Two things need a fixed hold beside the spindle of a plunger gauge: a cross pin that stops it turning, and the lower end of its return spring. With the spindle axis and the dial's centre height as datum, the 2 mm pin points right, ends 9.8 mm out and travels from 1.5 mm below centre to 19 mm above, pushing forward or back with up to 5.6 N. The spring, 5 mm wide with 0.32 mm wire, lies 5.4 mm to the right; its lower hook sits about 20 mm below centre and pulls up with 1.5 N. The case is bored 43 mm about the dial's centre, with a niche in its wall, 5 mm across, centred 8.7 mm right and 20 mm above centre and open to the back. On the right it offers a floor 4.9 mm behind the axis, 18 mm wide and reaching 25.2 mm out, with M1.6 holes 22.7 mm right and 4.8 mm above and below centre. A cover closes the space 6.3 mm behind the axis, and 2.9 mm in front of it is free. We build 8,000 gauges a year.

One bent sheet can do both jobs, so this is brass C260, 1.2 mm thick, blanked with its slot and holes and then bent.

- **Foot:** lies on the case floor, 0.2 mm inside its outline. Two countersunk holes keep the screw heads flush, since the cover is only 0.2 mm away.
- **Leg:** stands 8.3 mm from the spindle axis. Its top reaches 21.8 mm above centre, into the niche. Its slot is 2.1 mm wide and 23.7 mm long, so the pin stops 0.8 mm short of the lower end and 0.4 mm short of the upper.
- **Web in front of the slot:** 1.45 mm. With 5.6 N a third of the way along the 21.6 mm straight, the worst place, it sees 5.6 × 21.6 × 4/27 = 18 N mm, or 43 MPa.
- **Lug:** 3.6 mm wide, bent up at the lower end. Its eye lies slightly behind the spring's line, so the hook pulls on the bar in front of the eye, in line with the coils.

Notches beside the bends keep them from tearing.

The part in CadQuery (millimetres):

```python
"""Slotted guide.

x points right from the spindle axis, y up from the dial's centre, and z forward from the foot's rear face, 6.1 mm behind the axis.
Sizes named _Z are levels over the gauge's back face, 7.5 mm behind the axis.
"""

from math import cos, radians, sin, sqrt
import cadquery as cq

STROKE = 20.5
CASE_BORE = 43
AXIS_Z = 7.5
SCREW_HOLE = 1.8
SCREW_SINK = 3.1
SCREW_R = 23.2
GUIDE_ANGLES = (-12, 12)
POCKET_D, POCKET_W, POCKET_CORNER = 50.4, 18, 2.5  # takes the slotted guide's foot
PIN_D = 2
PIN_Y = -1.5
GUIDE_T, GUIDE_Z, LEG_X, LEG_Z, SLOT_WEB, FOOT_TOP = 1.2, 1.4, 8.3, 10, 1.4, 16.5
SLOT_W, SLOT_L, SLOT_Y = PIN_D + 0.1, STROKE + PIN_D + 1.2, PIN_Y + STROKE / 2 - 0.2
FOOT_X, POCKET_GAP = 19, 0.2
SPRING_X = 5.4
LUG_Y, LUG_W, LUG_Z, LUG_EYE, LUG_EYE_Z = -18.75, 3.6, 8.2, (1.8, 1.2), 6.1
LEG_Y = (SLOT_Y - SLOT_L / 2 - SLOT_WEB, SLOT_Y + SLOT_L / 2 + SLOT_WEB)


def polar(r, angle):
    return r * cos(radians(angle)), r * sin(radians(angle))


def bent(plane, face, top, t):
    """The side view of a strip, t thick, with its outer face at face; bends have an inside radius of t."""
    return (
        plane.moveTo(face + 2.5 * t, 0)
        .lineTo(face + 2 * t, 0)
        .tangentArcPoint((face, 2 * t), relative=False)
        .lineTo(face, top)
        .lineTo(face + t, top)
        .lineTo(face + t, 2 * t)
        .tangentArcPoint((face + 2 * t, t), relative=False)
        .lineTo(face + 2.5 * t, t)
        .close()
    )


def pocket(gap=0):
    r, x, y = POCKET_D / 2 - gap, CASE_BORE / 2 - 5, POCKET_W / 2 - gap
    corner = sqrt(r**2 - y**2)
    return (
        cq.Workplane("XY")
        .moveTo(x, -y)
        .lineTo(corner, -y)
        .threePointArc((r, 0), (corner, y))
        .lineTo(x, y)
        .close()
        .extrude(GUIDE_T)
        .edges("|Z")
        .edges(">X")
        .fillet(POCKET_CORNER - gap)
    )


def guide_foot():
    """The flat part of the slotted guide, up to where its leg and its lug begin to bend."""
    leg, lug = LEG_X + 2 * GUIDE_T, LUG_Y + GUIDE_T
    left, right = SPRING_X - LUG_W / 2, SPRING_X + LUG_W / 2
    low, high, relief, ear = LEG_Y[0], FOOT_TOP, 1.5 * GUIDE_T, POCKET_W / 2 - POCKET_GAP
    outline = [
        (left, lug), (right, lug), (right, lug + relief), (leg + 2, lug + relief),
        (FOOT_X, -ear), (FOOT_X, ear), (leg + 0.6, high), (leg, high),
        (leg, low), (leg + relief, low), (leg + relief, low - relief), (left, (low + lug) / 2),
    ]

    def rounded(edge):
        c = edge.Center()
        return (
            lug + 0.1 < c.y < high - 0.1
            and abs(c.y - low) + abs(c.x - leg) > 0.1
            and c.x < FOOT_X + 0.1
        )

    return (
        cq.Workplane("XY")
        .polyline(outline)
        .close()
        .extrude(GUIDE_T)
        .union(pocket(POCKET_GAP))
        .edges("|Z")
        .filter(rounded)
        .fillet(GUIDE_T / 2)
    )


FLAG_Z = AXIS_Z - SLOT_W / 2 - SLOT_WEB

t = GUIDE_T
leg = bent(cq.Workplane("XZ", origin=(0, LEG_Y[0], 0)), LEG_X, LEG_Z - GUIDE_Z, t).extrude(LEG_Y[0] - FOOT_TOP)
flag = cq.Workplane("XY", origin=(LEG_X, FOOT_TOP, FLAG_Z - GUIDE_Z)).box(
    t, LEG_Y[1] - FOOT_TOP, LEG_Z - FLAG_Z, centered=False
)
lug = bent(cq.Workplane("YZ", origin=(SPRING_X, 0, 0)), LUG_Y - t, LUG_Z - GUIDE_Z, t).extrude(LUG_W / 2, both=True)
slot = (
    cq.Workplane("YZ", origin=(LEG_X, 0, 0))
    .center(SLOT_Y, AXIS_Z - GUIDE_Z)
    .slot2D(SLOT_L, SLOT_W)
    .extrude(t)
)
eye = (
    cq.Workplane("XZ", origin=(0, LUG_Y, 0))
    .center(SPRING_X, LUG_EYE_Z - GUIDE_Z)
    .slot2D(*LUG_EYE, 90)
    .extrude(t)
)

result = (
    guide_foot()
    .union(leg)
    .union(flag)
    .union(lug)
    .cut(slot)
    .cut(eye)
    .faces("<Z")
    .workplane(origin=(0, 0, 0))
    .pushPoints([polar(SCREW_R, a) for a in GUIDE_ANGLES])
    .cskHole(SCREW_HOLE, SCREW_SINK, 90)
)
```
